Design the tyre for a 1.3 kg robot car that steers by skidding its wheels sideways on smooth indoor floors.
- Rolling diameter 66.
- Rim: seat 51.2 across and 21.2 wide between two flanges; flanges 53.5 across, 24 wide over both.
- Beyond a radius of 25, fixed parts of the car come within 14.7 of the wheel's mid-plane.
- Each wheel carries 3 to 6 N and drives with up to 0.095 N m; the tyre must not slip on its rim.
- Fitted by hand, without glue or tools.
- 40,000 a year.

Grip on smooth floors and a fit by hand both point to natural rubber. I mould it by compression between two side plates and a split tread ring; the finished tyre stretches enough to strip off the core that forms its hollow.

The bore is 50.2, so the rim stretches it by 1 mm, or 2 %. Over roughly 80 mm² of rubber at 2.5 MPa that is a tension of 4 N, and 2π × 4 × 0.9 × 0.0256 gives about 0.6 N m of grip. That is an estimate to test, but it is six times the drive torque. The beads span the seat between the flanges, which keeps the tyre on when the car skids, and the sidewalls reach out over the flanges' edges.

It is hollow, with 2.3 mm under the tread, so that a few newtons can flatten it a little and it saves rubber. It is 25.6 wide, which leaves 1.9 to the car. The crown is slightly round. The tread is only 0.7 high: 24 steps of chevron and shoulder blocks, low enough not to fold over in a skid.

The model, in CadQuery:

```python
"""Tyre."""

import cadquery as cq

SIDES = (-1, 1)
WHEEL_R = 33
RIM_W = 24
FLANGE_R, FLANGE_T, BEAD_R = 26.75, 1.2, 25.6
TYRE_W, TYRE_WALL, TREAD_H, TREAD_BLOCKS = 25.6, 2.3, 0.7, 24
TYRE_STRETCH = 0.5  # on the radius: the beads grip the rim with 0.6 N m


def tyre_section(grow):
    """The carcass outline about z = 0, grown outward, down to the bead seat."""
    crown, half, bore = WHEEL_R - TREAD_H + grow, TYRE_W / 2 + grow, BEAD_R - TYRE_STRETCH
    return (
        cq.Sketch()
        .segment((crown - 1.5, -half), (bore, -half))
        .segment((bore, -half), (bore, half))
        .segment((bore, half), (crown - 1.5, half))
        .arc((crown - 1.5, half), (crown, 0), (crown - 1.5, -half))
        .assemble()
        .vertices(">X")
        .fillet(3.6 + grow)
    )


def revolved(section):
    """A section in the XZ plane, turned about the Z axis."""
    return cq.Workplane("XZ").placeSketch(section).revolve(360, (0, 0, 0), (0, 1, 0))


bead = RIM_W / 2 - FLANGE_T - 0.2
chevron = [(-0.4, 0.8), (5.4, 0.8), (2.7, 6), (-3.1, 6)]
shoulder = [(-2.9, 7.6), (2.9, 7.6), (2.9, 11.9), (-2.9, 11.9)]

pads = (
    cq.Workplane("YZ", origin=(WHEEL_R - 4, 0, 0))
    .polyline(chevron).close()
    .polyline(shoulder).close()
    .extrude(5)
    .edges("|X").fillet(0.7)
)
pads = pads.union(pads.mirror("XY"))
tread = (
    cq.Workplane("XY")
    .polarArray(0, 0, 360, TREAD_BLOCKS)
    .eachpoint(lambda loc: pads.val().moved(loc))
)
tyre = revolved(tyre_section(TREAD_H)).intersect(tread).union(revolved(tyre_section(0)))

# room for the rim's flanges
for side in SIDES:
    flange = [(r, side * z) for r, z in ((BEAD_R - 1, bead), (BEAD_R, bead), (FLANGE_R, bead + 0.2), (FLANGE_R, RIM_W / 2),
                                         (FLANGE_R + 1, TYRE_W / 2 + 0.2), (BEAD_R - 1, TYRE_W / 2 + 0.2))]
    tyre = tyre.cut(cq.Workplane("XZ").polyline(flange).close().revolve(360, (0, 0, 0), (0, 1, 0)))

# hollow between the beads
roof, wall = WHEEL_R - TREAD_H - TYRE_WALL, bead - TYRE_WALL + 0.5
hollow = (
    cq.Workplane("XZ")
    .polyline([(roof - 0.7, -wall), (roof - 2.2, -wall - 1.2), (BEAD_R + 0.6, -wall), (BEAD_R - 1, -wall),
               (BEAD_R - 1, wall), (BEAD_R + 0.6, wall), (roof - 2.2, wall + 1.2), (roof - 0.7, wall)])
    .threePointArc((roof, 0), (roof - 0.7, -wall))
    .close()
    .revolve(360, (0, 0, 0), (0, 1, 0))
)
result = tyre.cut(hollow)
```
